The rotor of our four-pole, 50 Hz conveyor motor needs its conductor: bars through the laminated core, joined at both ends. At 0.83 Nm the motor must hold at least 1344 rpm, against 1500 without slip.

The core is 55 mm long and 54.4 mm across when finished. It has 18 closed slots of 39 mm² each, twisted by 15° over its length and lying between radii of 14.7 and 26.8 mm. It can stand heat and pressure, and is ground on the outside afterwards.

Room beyond each end of the core: the shaft is up to 21.6 mm across, and the stator's coil ends leave a 56.8 mm hole. The coil ends stand out 18 mm.

The rotor is balanced once the conductor is in. It starts directly on the mains and reverses. Quantity: 20,000 a year.

Twisted bars can't be pushed into closed slots, so the cage is die cast in place, with the core standing in the die. Bars and rings come out as one piece, with no joints to heat up.

A380 fills long, narrow slots well, but conducts worse than pure aluminium. The sections have to make up for that. The slots fix the bars at 39 mm², which leaves the end rings to choose.

With 18 bars and four poles, a ring carries 1 / (2 sin 20°) = 1.46 times a bar's current. Each ring has a section of 97 mm², 2.5 times a bar's, so it runs at a lower current density than the bars. I estimate 1357 rpm under load, still to be tested.

The rings are 6.8 mm thick, 25 mm inside and 54.4 mm outside. That clears the shaft by at least 1.7 mm and the coil ends by 1.2 mm. Both their walls are drafted, to release from the die.

The part in FreeCAD (millimetres):

```python
"""Rotor cage."""

import FreeCAD as App
import Part
from FreeCAD import Vector
from math import pi, sin, cos

STACK = 55
STATOR_BORE = 55
AIR_GAP = 0.3
SLOTS = 24
BARS, BAR_R, ROTOR_TOOTH, END_RING = 18, (15.5, 24.4), 3.7, 6.8  # bars of 39 and rings of 97 mm2 give 9.5 % slip, within IEC 60034's 8 +-2.4
SKEW = 360 / SLOTS


def turned(points):
    """A section of (radius, z) points, revolved about z."""
    corners = [Vector(r, 0, z) for r, z in points]
    section = Part.Face(Part.makePolygon(corners + corners[:1]))
    return section.revolve(Vector(0, 0, 0), Vector(0, 0, 1), 360)


def pear(count, tooth, centres):
    """A slot with round ends between parallel teeth."""
    flank = pi / 2 + pi / count
    ends = []
    for r, tip in zip(centres, (-1, 1)):
        radius = r * sin(pi / count) - tooth / 2
        x, y = r + radius * cos(flank), radius * sin(flank)
        ends.append((Vector(x, y, 0), Vector(r + tip * radius, 0, 0), Vector(x, -y, 0)))
    foot, head = ends
    return Part.Wire([
        Part.makeLine(foot[0], head[0]),
        Part.Arc(*head).toShape(),
        Part.makeLine(head[2], foot[2]),
        Part.Arc(*foot).toShape(),
    ])


def rotor_bars():
    """Skewed by one stator slot."""
    spine = Part.Wire([Part.makeLine(Vector(0, 0, 0), Vector(0, 0, STACK))])
    helix = Part.makeHelix(STACK * 360 / SKEW, STACK, 1)
    sweep = Part.BRepOffsetAPI.MakePipeShell(spine)
    sweep.setAuxiliarySpine(helix, False, 0)
    sweep.add(pear(BARS, ROTOR_TOOTH, BAR_R))
    sweep.build()
    sweep.makeSolid()
    bar = sweep.shape().translated(Vector(0, 0, -STACK / 2))
    return [bar.rotated(Vector(0, 0, 0), Vector(0, 0, 1), 360 * k / BARS) for k in range(BARS)]


ring = turned([(12.5, STACK / 2), (STATOR_BORE / 2 - AIR_GAP, STACK / 2), (26.8, STACK / 2 + END_RING), (13, STACK / 2 + END_RING)])
cage = ring.multiFuse([ring.mirror(Vector(0, 0, 0), Vector(0, 0, 1))] + rotor_bars())

result = cage
Part.show(result)
```
